Two push rods behind a robot's ankle tilt its foot. This post joins both of them to the foot plate.

Datum: centre of the ankle, x sideways, y to the rear, z up.

- Foot plate: top face at z = -35, with two M5 clearance holes from below at x = ±6, y = 59. The screws enter 9.5 mm.
- Rod ends: ball centres at (±27, 59, -8), with 8 mm bores along x. Each ball's neck is 10.5 mm across and ends 9 mm from its centre. The eye round the ball is 24 mm across and 6 mm thick, and tilts as the foot moves. An M8 screw comes through each ball from outside and reaches x = ±6.

At their peaks the drives put 120 N m of pitch and 60 N m of roll on the foot. With the foot level, one rod then carries 2.1 kN. One post goes on each foot, 100 a year.

Both balls lie on one line across the foot, so one M8 thread bored right through serves both screws. Each has 12 mm of engagement. I mill the post from 7075-T6.

From the side it is a wedge: a 9 mm radius round the thread, widening to a base 28 mm long. The body is 22 mm wide, which leaves 2.5 mm outside the M5 threads. Only a 14 mm boss goes on to x = ±18, where the ball's neck bears. Beside the boss the eye has 13 mm to the body while it stands square to the thread. At its full tilt of 35 degrees it keeps 6.7 mm there, and 0.35 mm to the boss's rim.

The base screws feel roll most. The post tips about its edge at x = 11, with the screws 17 and 5 mm away, so the farther one takes 60,000 x 17 / (17² + 5²) = 3.2 kN. Pitch lifts the post with 2.03 kN, 11 mm from that edge, and adds 2,030 x 11 x 17 / (17² + 5²) = 1.2 kN. That is 315 MPa on an M5's stress area, within a 12.9 screw. Both M5 threads are 11 mm deep.

The part in build123d (millimetres):

```python
"""Heel post."""

import math
from dataclasses import dataclass
from build123d import *

def polar(radius, angle, centre=(0, 0)):
    return centre[0] + radius * math.cos(math.radians(angle)), centre[1] + radius * math.sin(math.radians(angle))


def grid(us, vs):
    return [(u, v) for u in us for v in vs]


@dataclass(frozen=True)
class RodEnd:
    """A male rod end whose necked ball tilts 35 degrees."""
    thread: float
    bolt: float
    ball: float
    neck: float
    half: float  # half the length over the ball's necks
    eye: float
    width: float
    shoulder: float  # ball's centre to the face of the jam nut
    stud: float
    rod_d: float
    grams: tuple


BIG_END = RodEnd(8, 8, 18, 10.5, 9, 24, 6, 21, 10, 10, (24, 17))
HEEL_BALL = Vector(27, 59, -8)
FOOT_TOP = -35
ADD = Mode.ADD
CUT = Mode.SUBTRACT
X, Y, Z = Vector(1, 0, 0), Vector(0, 1, 0), Vector(0, 0, 1)
AXES = {"x": X, "y": Y, "z": Z}


def across(axis, at):
    """The sketch plane square to an axis: (y, z) across x, (x, z) across y, (x, y) across z."""
    return {"x": Plane.YZ.offset(at), "y": Plane.XZ.offset(-at), "z": Plane.XY.offset(at)}[axis]


def disc(d, *centres):
    with BuildSketch() as sketch:
        with Locations(*(centres or [(0, 0)])):
            Circle(d / 2)
    return sketch.sketch


def belt(*wheels):
    """The outline of a belt laid anticlockwise round circles (u, v, radius); a negative radius is a hollow, 0 a corner."""
    runs = []
    for (u, v, r), (u2, v2, r2) in zip(wheels, wheels[1:] + wheels[:1]):
        normal = math.degrees(math.atan2(v2 - v, u2 - u) - math.acos((r - r2) / math.hypot(u2 - u, v2 - v)))
        runs.append((polar(r, normal, (u, v)), polar(r2, normal, (u2, v2)), normal))
    with BuildSketch() as sketch:
        with BuildLine():
            for k, (u, v, r) in enumerate(wheels):
                Line(*runs[k][:2])
                if r:
                    wrap = (runs[k][2] - runs[k - 1][2]) % 360 - 360 * (r < 0)
                    ThreePointArc(runs[k - 1][1], polar(r, runs[k - 1][2] + wrap / 2, (u, v)), runs[k][0])
        make_face()
    return sketch.sketch


def pad(sketch, axis, start, end, mode=ADD):
    """Extrudes a sketch along an axis, from one coordinate to another."""
    return extrude((across(axis, start) * sketch).faces(), amount=abs(end - start), dir=AXES[axis] * math.copysign(1, end - start), mode=mode)


def bore(d, points, axis, start, end):
    """Plain holes; one at a thread's major diameter is tapped."""
    pad(disc(d, *points), axis, start, end, CUT)


FOOT_BOLTS_X = (-6, 6)

half = HEEL_BALL.X - BIG_END.half
with BuildPart() as post:
    pad(belt((HEEL_BALL.Y, HEEL_BALL.Z, 9), (HEEL_BALL.Y - 14, FOOT_TOP, 0), (HEEL_BALL.Y + 14, FOOT_TOP, 0)), "x", -11, 11)
    pad(disc(14, (HEEL_BALL.Y, HEEL_BALL.Z)), "x", -half, half)
    bore(BIG_END.bolt, [(HEEL_BALL.Y, HEEL_BALL.Z)], "x", -half, half)
    bore(5, grid(FOOT_BOLTS_X, (HEEL_BALL.Y,)), "z", FOOT_TOP, FOOT_TOP + 11)

result = post.part
```
